Two parallel bars under a gripper's top plate carry a floating beam through rubber buffers, and each must take 290 N at either buffer, acceleration included. Along the bar from the flange axis, M8 screws from the plate stand at −207 and +113 mm and the buffers' M8 studs at −400 and +292 mm, all from above, and further M8 fixings for guides and a switch must be placed and adjusted at assembly. The beam rises until it meets the bar's underside, 45 mm below the plate; posts leave 23.5 mm of room on the outer side of the bar's centre line. Every gram counts against the robot's payload, and 400 bars are needed a year.

Many M8 fixings, some of them adjustable, call for slots instead of drilled holes. I use light slotted profile of 6063-T6, 45 × 45 mm with 10 mm slots, sawn to length and not machined further. Slot nuts take every screw.

The 45 mm height puts the underside where the beam must stop. The half width of 22.5 mm leaves 1 mm to the posts. The hollow section has about 720 mm² and weighs 1.9 kg per metre.

The worst overhang runs from the screw at −207 to the buffer at −400 mm: 290 × 193 = 56 Nm. With a section modulus near 5,700 mm³ that gives 10 MPa, so the light section is ample.

The bar is 742 mm long, from −425 to +317 mm, and ends 25 mm past the buffer at either end. That is enough, since a buffer's slot nut reaches at most 14 mm past its stud and nothing is fixed further out. A bar that ran on to +522 mm, almost to the beam's end, would be 205 mm longer and put 0.4 kg of dead weight on the payload.

CAD program (CadQuery, mm):

```python
"""Rail, drawn along z with +y up. z = 0 is its end at -425, so the flange axis lies at z = 425."""

import cadquery as cq

PROFILE, GROOVE, GROOVE_LIP, GROOVE_DEEP, GROOVE_IN, GROOVE_FLOOR, CORE = 45, 10, 4.5, 13.5, 20, 13.6, 10.2  # 45 series, slot 10, light
PROFILE_WALL = 1.5
RAIL_X = (-425, 317)  # 25 past the buffer at either end

half = PROFILE / 2
flank = [(GROOVE / 2, 0), (GROOVE / 2, -GROOVE_LIP), (GROOVE_IN / 2, -GROOVE_LIP), (GROOVE_IN / 2, (GROOVE_IN - GROOVE_FLOOR) / 2 - GROOVE_DEEP), (GROOVE_FLOOR / 2, -GROOVE_DEEP)]
corner = half - GROOVE_IN / 2 - 2 * PROFILE_WALL
pitch = 2 * (half - PROFILE_WALL - corner / 2)

RAIL_L = RAIL_X[1] - RAIL_X[0]

groove = (
    cq.Workplane("XY", origin=(0, half, 0))
    .polyline(flank[::-1] + [(-x, y) for x, y in flank])
    .close()
    .extrude(RAIL_L)
)
pockets = (
    cq.Workplane("XY")
    .rarray(pitch, pitch, 2, 2)
    .rect(corner, corner)
    .extrude(RAIL_L)
    .edges("|Z")
    .fillet(3 - PROFILE_WALL)
)

bar = (
    cq.Workplane("XY")
    .rect(PROFILE, PROFILE)
    .extrude(RAIL_L)
    .edges("|Z")
    .fillet(3)
)
for a in (0, 90, 180, 270):
    bar = bar.cut(groove.rotate((0, 0, 0), (0, 0, 1), a))
bar = bar.cut(pockets)
bar = bar.cut(cq.Workplane("XY").circle(CORE / 2).extrude(RAIL_L))

result = bar
```
